- Purpose: to hold the case of a robot's waist reducer against the turret above it, and to house the grease seal below.
- Heights are from the robot's feet, on the turning axis.
- Reducer case: a 430 mm rim between heights 322 and 346, and a 360 mm spigot below it, down to 281.
- Turret: sixteen M12 threads above the rim on a 406 mm circle, the first at 11.25°. Screws enter from below.
- Seal: 320 x 360 x 16 mm, running on the reducer's 320 mm output and stopping against the case's spigot.
- Fixed base: its neck ends at height 262. A stop lug on it starts at radius 222 and rises to 292. The ring turns past both.
- Loads: 8 kN m of tilting and 7.8 kN m of peak torque.
- Needed: 200 a year, for dusty halls.

Tilting puts 4 × 8,000 / (16 × 0.406) = 4.9 kN on the worst screw. To hold the peak torque by friction of 0.15, each must clamp with 7,800 / (0.203 × 16 × 0.15) = 16 kN. An M12 carries both easily.

The ring is sand cast in iron and milled. Sixteen separate lugs reach out to the rim's full 430 mm, so there is iron only where a screw needs it. Each lug is 26 mm thick, with its screw seat at height 296.

Below the lugs the outside is machined to 384 mm. This clears the base's stop lug by 30 mm and leaves a 12 mm wall round the seal. The ring ends at height 264, 2 mm above the fixed neck.

One 360 mm bore locates on the reducer's spigot and also holds the seal, so the two are concentric. A 2.7 mm chamfer at its upper mouth squeezes an O-ring against the rim and keeps the grease in.

The part in CadQuery (millimetres):

```python
"""Waist ring."""

import math
import cadquery as cq

DRAFT, LEAD_IN = 1.5, 1
CORD_NEST = 2.7
CLEAR = {3: 3.4, 4: 4.5, 5: 5.5, 6: 6.6, 8: 9, 10: 11, 12: 13.5, 16: 17.5, 24: 28}
NECK_TOP = 262
WAIST_PILOT = 360
SKIRT_FOOT = 322
WAIST_BOLTS = (406, 16, 11.25)

RING_FOOT, RING_LUG, RING_WAIST = NECK_TOP + 2, 296, 384


def waist_ring_body():
    """The turned ring, with draft on its rim and a lead-in at both mouths of its bore."""
    pilot, rim = WAIST_PILOT / 2, 391 / 2
    lug_height = SKIRT_FOOT - RING_LUG
    return (
        cq.Workplane("XZ")
        .polyline(
            [
                (pilot + LEAD_IN, RING_FOOT),
                (RING_WAIST / 2, RING_FOOT),
                (RING_WAIST / 2, RING_LUG),
                (rim - lug_height * math.tan(math.radians(DRAFT)), RING_LUG),
                (rim, SKIRT_FOOT),
                (pilot + CORD_NEST, SKIRT_FOOT),
                (pilot, SKIRT_FOOT - CORD_NEST),
                (pilot, RING_FOOT + LEAD_IN),
            ]
        )
        .close()
        .revolve(360, (0, 0, 0), (0, 1, 0))
    )


def make_waist_ring():
    across, count, first = WAIST_BOLTS
    ring = waist_ring_body()

    profile = (
        cq.Sketch()
        .polygon([(186, -18), (215, -17), (215, 17), (186, 18), (186, -18)])
        .vertices(">X")
        .fillet(6)
    )
    lug = (
        cq.Workplane(cq.Plane(origin=(0, 0, SKIRT_FOOT), xDir=(1, 0, 0), normal=(0, 0, -1)))
        .placeSketch(profile)
        .extrude(SKIRT_FOOT - RING_LUG, taper=DRAFT)
    )
    for k in range(count):
        ring = ring.union(lug.rotate((0, 0, 0), (0, 0, 1), first + 360 * k / count))

    holes = (
        cq.Workplane("XY", origin=(0, 0, RING_LUG - 1))
        .polarArray(across / 2, first, 360, count)
        .circle(CLEAR[12] / 2)
        .extrude(SKIRT_FOOT - RING_LUG + 2)
    )
    return ring.cut(holes)


result = make_waist_ring()
```
